A small pool cleaner rolls on four free wheels, and this is the wheel without its tyre. Measure from the outer face, on the axis, going inward.

- Tyre: soft, 120 mm outside, 31 wide (from 1 to 32 mm), bore 110. Its lip, 102.6 in bore, lies 2.3 to 4.5 mm behind the face and must hold by stretch alone.
- Bush: 14 mm across, from 8.8 to 34 mm. It has a snap bead 0.33 mm high at 27 mm, and an 18 mm flange that meets the wheel at 32 mm. The wheel must push on by hand and stay on.
- The 8 mm axle ends 5 mm behind the face, with a 12 mm clip just inside its end. Neither may show.
- Load: up to 60 N on one wheel when the cleaner is set down on land.
- Chlorinated water, sand and sun. 200,000 a year.

The hub must stretch over a 0.33 mm bead on a 7 mm radius, which is 4.7%. Polypropylene takes that, shrugs off pool water and is lighter than it. Plain polypropylene turns brittle in the sun, so the grade must be UV-stabilised. At 200,000 a year the wheel is injection moulded.

The hub wall is only 2 mm thick near its mouth, so that it can swell. Both flanks of the bead's groove slope, because the moulded hub has to strip off its core pin too; a sleeve round the hub draws back first to give it room. The bore stops 2.5 mm behind the face, which hides the axle end and leaves space for the clip.

The face is a 2.5 mm disc with five openings. Walls about 2 mm thick run round them to a depth of 11 mm and stiffen the spokes between. The rim carries the tyre on a 110 mm barrel, with a groove 0.7 mm deep behind a 104 mm front edge for the tyre's lip. Two slides form that groove. Five shallow dimples ring the hub.

CAD program (CadQuery, mm):

```python
"""Wheel. Its outer face is at z = 0 and z points outward, so depths behind the face are negative."""

import math
import cadquery as cq

WALL = 2.5
FINE = 0.5  # draft of ribs, bores and deep walls
WHEEL_W = 32
RIM_R = 52
BARREL_R, BARREL_STEP, RIM_GROOVE = 55, 4.5, 0.7  # under the tyre
SPOKES, SPOKE_DEPTH, SPOKE_FLANK = 5, 11, 32
WINDOW_APEX, WINDOW_TIP, WINDOW_R, WINDOW_BACK_R, WINDOW_CORNER = 9.5, 7.5, 47.5, 40.5, 1.5
DIMPLE_R, DIMPLE_D = 11.5, 4.5
BUSH_D = 14
BUSH_BEAD = 0.33


def lean(height, draft):
    return height * math.tan(math.radians(draft))


def post(d, z0, z1, draft=FINE):
    """A boss or core pin, d across at z0, that thins toward z1."""
    high = abs(z1 - z0)
    return cq.Solid.makeCone(d / 2, d / 2 - lean(high, draft), high, cq.Vector(0, 0, z0), cq.Vector(0, 0, z1 - z0))


def turned(*outline):
    """A ring or pin from its (radius, z) outline."""
    return cq.Workplane("XZ").polyline(outline).close().revolve(360, (0, 0, 0), (0, 1, 0))


def window(grow, r, z):
    """The opening between two spokes."""
    flank, apex, tip = math.radians(SPOKE_FLANK), WINDOW_APEX - grow / math.sin(math.radians(SPOKE_FLANK)), WINDOW_TIP + grow
    near = tip / math.tan(flank)
    far = math.sqrt(r * r - (apex * math.sin(flank)) ** 2) - apex * math.cos(flank)
    a, b, c, d = [(apex + s * math.cos(flank), side * s * math.sin(flank)) for s, side in ((near, 1), (far, 1), (far, -1), (near, -1))]
    outline = (
        cq.Workplane("XY", origin=(0, 0, z))
        .moveTo(*a)
        .lineTo(*b)
        .threePointArc((r, 0), c)
        .lineTo(*d)
        .threePointArc((apex + tip / math.sin(flank) - tip, 0), a)
        .wire()
        .val()
    )
    sharp = cq.Face.makeFromWires(outline)
    corners = sorted(sharp.Vertices(), key=lambda v: v.X)[-2:]
    return sharp.fillet2D(WINDOW_CORNER + max(grow, -0.5), corners).outerWire()


def windows(grow, top, bottom):
    sections = [window(grow + 1.2 * z / SPOKE_DEPTH, WINDOW_R + 1.2 * grow + (WINDOW_R - WINDOW_BACK_R) * z / SPOKE_DEPTH, z) for z in (top, bottom)]
    opening = cq.Workplane(obj=cq.Solid.makeLoft(sections, True))
    return [opening.rotate((0, 0, 0), (0, 0, 1), (k + 0.5) * 360 / SPOKES) for k in range(SPOKES)]


def rim_line():
    """The tyre's seat, with the groove that its lip is stretched into."""
    return [(RIM_R, -1), (RIM_R, -2), (RIM_R - RIM_GROOVE, -2.3), (RIM_R - RIM_GROOVE, -BARREL_STEP), (BARREL_R - 0.4, -BARREL_STEP), (BARREL_R, 1.5 - WHEEL_W), (BARREL_R, -WHEEL_W)]


def bush_line(top):
    """The outside of the bush, with its snap bead, as it lies in the wheel. Both flanks slope, so that the hub strips off its core pin."""
    r, bead = BUSH_D / 2, -WHEEL_W + 5
    return [(r, bead - 0.45), (r + BUSH_BEAD, bead), (r + BUSH_BEAD, bead + 0.3), (r, bead + 1.8), (r - lean(top - bead, FINE), top)]


wheel = turned(
    (0, 0), (RIM_R - 0.8, 0), *rim_line(), (BARREL_R - 2, -WHEEL_W), (BARREL_R - 2.4, -BARREL_STEP - 2), (RIM_R - 2.6, -BARREL_STEP - 2), (RIM_R - 2.7, -WALL),
    (BUSH_D / 2 + 2.4, -WALL), (BUSH_D / 2 + 2, -WHEEL_W), (BUSH_D / 2 + 0.6, -WHEEL_W), (BUSH_D / 2, 1 - WHEEL_W), *bush_line(-WALL), (0, -WALL),
)
for frame in windows(2, -2, -SPOKE_DEPTH):
    wheel = wheel.union(frame)
for opening in windows(0, 0.5, -SPOKE_DEPTH - 0.5):
    wheel = wheel.cut(opening)

dimple = post(DIMPLE_D + 0.2, 0.5, -0.9, 10)
dimples = cq.Workplane("XY").polarArray(DIMPLE_R, 0, 360, SPOKES).eachpoint(lambda loc: dimple.moved(loc))
wheel = wheel.cut(dimples)

result = wheel
```
